Knees and ankles of a small robot need a lever that a servo swings 90 degrees each way round the near end of its case; 160 a year. From the output axis at the case's top (z up, x toward the next limb) it takes a stepped brass spline bush, 12 mm across from z = 2 to 3.6, 8 mm to 6.2 and 4.4 mm to 7.2, clamped there by the 5.7 mm head of an M3 screw, and opposite, between z -44 and -47, an 8 mm pin pressed into the servo's holder after the lever is on; spline tip and holder back lie at z 5.4 and -40, the case's and holder's corners sweep 13.8 and 14.7 mm from the axis, and a flat lead at z = -31.5 reaches 15.5 mm. The next limb's 3 mm deep channel has its face at x = 19, centred at z = -21, for a 17 mm square plate 2.8 mm high with 45 degree flanks 1.6 mm high and a 10 mm recess 0.6 mm deep; the servo stalls at 1.9 N m.

A fork held at both ends spares the servo's own bearing, but a stiff printed fork can't be sprung over the spline. So its cheeks stand 46 mm apart: that just passes the 45.4 mm from spline tip to holder back. The fork slides on from the side and drops onto the spline, and the pin follows through the open lower hole.

- Cheeks and bridge are 3 mm thick and 20 mm wide. The bridge's inner face lies at 16 mm, clear of the holder's corners.
- All the torque enters at the bush. From there down past the plate's middle the bridge is 4.2 mm thick, which roughly halves its twisting stress, (4.2/3)² = 2. It still clears the case by 1 mm.
- A scoop of 17 mm radius gives the lead 1.5 mm of room.
- A conical boss surrounds the bush's upper end.

It is printed solid in ABS on its side, with the fork's outline in the layers. The pin's hole is reamed so that it runs without wobble.

The model, in build123d:

```python
"""U-lever."""

import functools
import math
from build123d import *

PLATE = 17
PLATE_EDGE, PLATE_CORNER = 1.2, 1  # its corners are chamfered, to find the socket
UNDERCUT = 1.6  # the 45 degree flank
NECK = PLATE - 2 * UNDERCUT
DIMPLE_D, DIMPLE_H, DIMPLE_SLOPE = 10, 0.6, 30  # the round recess in each plate
COLLAR_H = 1.6
LEAD_Z = -31.5
HUB_Z = COLLAR_H + 0.4  # underside of every hub
BUSH_STEPS = [(12, 3.6), (8, 6.2), (4.4, 7.2)]  # diameter and top of flange, neck and sleeve
HORN_SEAT = BUSH_STEPS[-1][1]  # the centre screw's head clamps the sleeve, and laps over the plastic
LEVER_T, LEVER_W, LEVER_SPAN = 3, 20, 52
LEVER_REACH, LEVER_TAIL = 19, 9
LEVER_PAD, LEVER_PAD_END = 1.2, -26  # the driven half of the bridge is thicker, for the stall torque
LEAD_WAY_R, LEAD_WAY_W = 17, 7  # a scoop in the bridge passes over the servo's lead
LEVER_MID = HUB_Z + LEVER_T - LEVER_SPAN / 2  # middle of the fork, along the servo's z
PIN_JOURNAL_D = 8
X, Y, Z = Vector(1, 0, 0), Vector(0, 1, 0), Vector(0, 0, 1)
BASE = (Align.CENTER, Align.CENTER, Align.MIN)
HANG = (Align.CENTER, Align.CENTER, Align.MAX)


def frame(origin=(0, 0, 0), x=X, z=Z):
    return Plane(origin, x_dir=x, z_dir=z).location


def block(x, y, z):
    """A box between the given pairs of coordinates."""
    (x0, x1), (y0, y1), (z0, z1) = sorted(x), sorted(y), sorted(z)
    return Solid.make_box(x1 - x0, y1 - y0, z1 - z0, Plane((x0, y0, z0)))


LEVER_BEARING = frame((0, 0, LEVER_MID - LEVER_SPAN / 2), z=-Z)


def slope_run(height):
    return height / math.tan(math.radians(DIMPLE_SLOPE))


@functools.cache
def clip_plate(hook=False):
    """The male clip, standing on z = 0. With hook set, which this lever doesn't use, it has a square shoulder in place of the flank."""
    top = UNDERCUT + PLATE_EDGE
    with BuildPart() as plate:
        with BuildSketch():
            RectangleRounded(NECK, NECK, 1) if hook else Rectangle(NECK, NECK)
        extrude(amount=UNDERCUT, taper=0 if hook else -45)
        with Locations((0, 0, UNDERCUT)):
            Box(PLATE, PLATE, PLATE_EDGE, align=BASE)
        with BuildSketch() as outline:
            Rectangle(PLATE + 2, PLATE + 2)
            chamfer(outline.vertices(), PLATE_CORNER + 2)
        extrude(amount=top, mode=Mode.INTERSECT)
        with Locations((0, 0, top)):
            Cone(DIMPLE_D / 2 - slope_run(DIMPLE_H), DIMPLE_D / 2, DIMPLE_H, align=HANG, mode=Mode.SUBTRACT)
    return plate.part


def bush_body(press=0):
    with BuildPart() as body:
        with Locations((0, 0, HUB_Z)):
            for d, top in BUSH_STEPS:
                Cylinder((d + press * (top < HORN_SEAT)) / 2, top - HUB_Z, align=BASE)
    return body.part


@functools.cache
def bush_seat():
    """The room for a spline bush and the head of its centre screw, with a lead-in."""
    flange = BUSH_STEPS[0][0] / 2
    with BuildPart() as room:
        add(bush_body())
        with Locations((0, 0, HUB_Z)):
            Cone(flange + 0.3, flange, 0.3, align=BASE)
        with Locations((0, 0, HORN_SEAT)):
            Cylinder(3.1, 6, align=BASE)
    return room.part


plate = clip_plate()

top, bottom = LEVER_MID + LEVER_SPAN / 2, LEVER_MID - LEVER_SPAN / 2
with BuildPart() as lever:
    add(block((-LEVER_TAIL, LEVER_REACH), (-LEVER_W / 2, LEVER_W / 2), (bottom, top)))
    fillet(lever.edges().filter_by(Axis.Z).group_by(Axis.X)[0], 3)
    fillet(lever.edges().filter_by(Axis.Y).group_by(Axis.X)[-1], 3.5)
    with BuildSketch(Plane.XZ):
        with Locations((-LEVER_T, LEVER_MID)):
            RectangleRounded(2 * LEVER_REACH, LEVER_SPAN - 2 * LEVER_T, 1)
    extrude(amount=LEVER_W, both=True, mode=Mode.SUBTRACT)
    add(block((LEVER_REACH - LEVER_T - LEVER_PAD, LEVER_REACH - LEVER_T), (-LEVER_W / 2, LEVER_W / 2), (LEVER_PAD_END, top - 1)))
    with Locations((0, 0, LEAD_Z)):
        Cylinder(LEAD_WAY_R, LEAD_WAY_W, mode=Mode.SUBTRACT)
    with BuildSketch(Plane.XY.offset(top)):  # a window through both cheeks
        with Locations((10.3, 0)):
            Rectangle(5.4, 12)
    extrude(amount=-LEVER_SPAN, mode=Mode.SUBTRACT)
    with Locations((0, 0, top)):
        Cone(6.4, 5.2, 3, align=BASE)
    add(bush_seat(), mode=Mode.SUBTRACT)
    with Locations(LEVER_BEARING):
        CounterSinkHole(PIN_JOURNAL_D / 2, PIN_JOURNAL_D / 2 + 0.3, LEVER_T, 90)
    with Locations(frame((LEVER_REACH, 0, LEVER_MID), Y, X)):
        add(plate)

result = lever.part
```
